A wall plate is needed to carry 2.6 kg of gas valves and pipework in an unheated shelter at -40 to +74 °C; it may weigh 2.4 kg and measure 400 × 240 mm at most, and 1,000 are needed a year. It hangs on four M6 anchors, 300 mm apart across and 190 mm apart in height, and from their centre two valve bodies 42 mm across stand at x = ±140, y = -45 mm and a regulator body 50 mm across at x = 0, y = 46 mm, all with their bases in one plane at most 34 mm from the wall. Each base has two blind M5 holes 19 mm apart along x, for screws from behind whose heads and washers stand 6.2 mm high; the valves must be able to settle 4 mm either way along x and the regulator 4 mm along y, and a hand puts up to 3 N·m on any knob.

The screw heads behind the bodies decide the shape. A flat plate thick enough to sink them, about 8 mm, would weigh 340 × 205 × 8 mm³ × 7.9 g/cm³ = 4.4 kg, well over the limit. I bend 2 mm sheet into a hat section 15 mm high instead. It weighs about 1.2 kg and leaves 13 mm behind the deck for heads of 6.2 mm.

The sheet is 304, which stands the damp of an unheated shelter, laser cut and then bent with one 2 mm inside radius throughout. The deck is 165 mm wide, so all three bases rest on its flat part. A 20 mm flange on each side takes the anchors in 12 × 7 mm slots, whose edges lie 7 mm from the start of the bend, so bending does not distort them.

Under the bodies the slots are 13 × 5.5 mm, which gives an M5 screw (13 - 5) / 2 = 4 mm either way. They run along x at the valves and along y at the regulator. The face is mirror polished.

The part in OpenSCAD (millimetres):

```openscad
// Panel.

$fn = 96;

PANEL_L = 340;
PANEL_W = 205;
PANEL_H = 15;
DECK_W = 165;
SHEET = 2;
BEND_R = 2;
SLOT_L = 12;  // for M6 wall screws
SLOT_W = 7;
SLOT_X = 150;
SLOT_Y = 95;
VALVE_X = 140;
VALVE_Y = -45;
REG_Y = 46;
FOOT_PITCH = 19;
FOOT_CLEAR = 5.5;
FOOT_SLOT = 13;
STANDS = [[-VALVE_X, VALVE_Y], [VALVE_X, VALVE_Y], [0, REG_Y]];
FEET = [for (s = STANDS, side = [-1, 1]) [s.x + side * FOOT_PITCH / 2, s.y]];
eps = 0.1;

function along_pipe(foot) = foot.y == REG_Y ? 90 : 0;

module slot(length, width) {
    hull()
        for (side = [-1, 1])
            translate([side * (length - width) / 2, 0])
                circle(d = width);
}

// Area under the middle line of the sheet, with its bends rounded
module under_sheet() {
    web = (DECK_W - SHEET) / 2;
    low = SHEET / 2;
    high = PANEL_H - SHEET / 2;
    r = BEND_R + SHEET / 2;
    margin = 10;  // keeps the outer corners clear of the panel
    side = PANEL_W / 2 + margin;

    offset(r = -r) offset(delta = r)
        offset(r = r) offset(delta = -r)
            polygon([
                [-side, -margin], [-side, low], [-web, low], [-web, high],
                [web, high], [web, low], [side, low], [side, -margin]
            ]);
}

module profile() {
    intersection() {
        difference() {
            offset(delta = SHEET / 2) under_sheet();
            offset(delta = -SHEET / 2) under_sheet();
        }
        translate([-PANEL_W / 2, -1])
            square([PANEL_W, PANEL_H + 2]);
    }
}

module panel() {
    difference() {
        rotate([90, 0, 90])
            linear_extrude(PANEL_L, center = true)
                profile();

        translate([0, 0, -eps])
            linear_extrude(PANEL_H + 2 * eps) {
                for (x = [-SLOT_X, SLOT_X], y = [-SLOT_Y, SLOT_Y])
                    translate([x, y])
                        slot(SLOT_L, SLOT_W);
                for (foot = FEET)
                    translate(foot)
                        rotate(along_pipe(foot))
                            slot(FOOT_SLOT, FOOT_CLEAR);
            }
    }
}

panel();
```
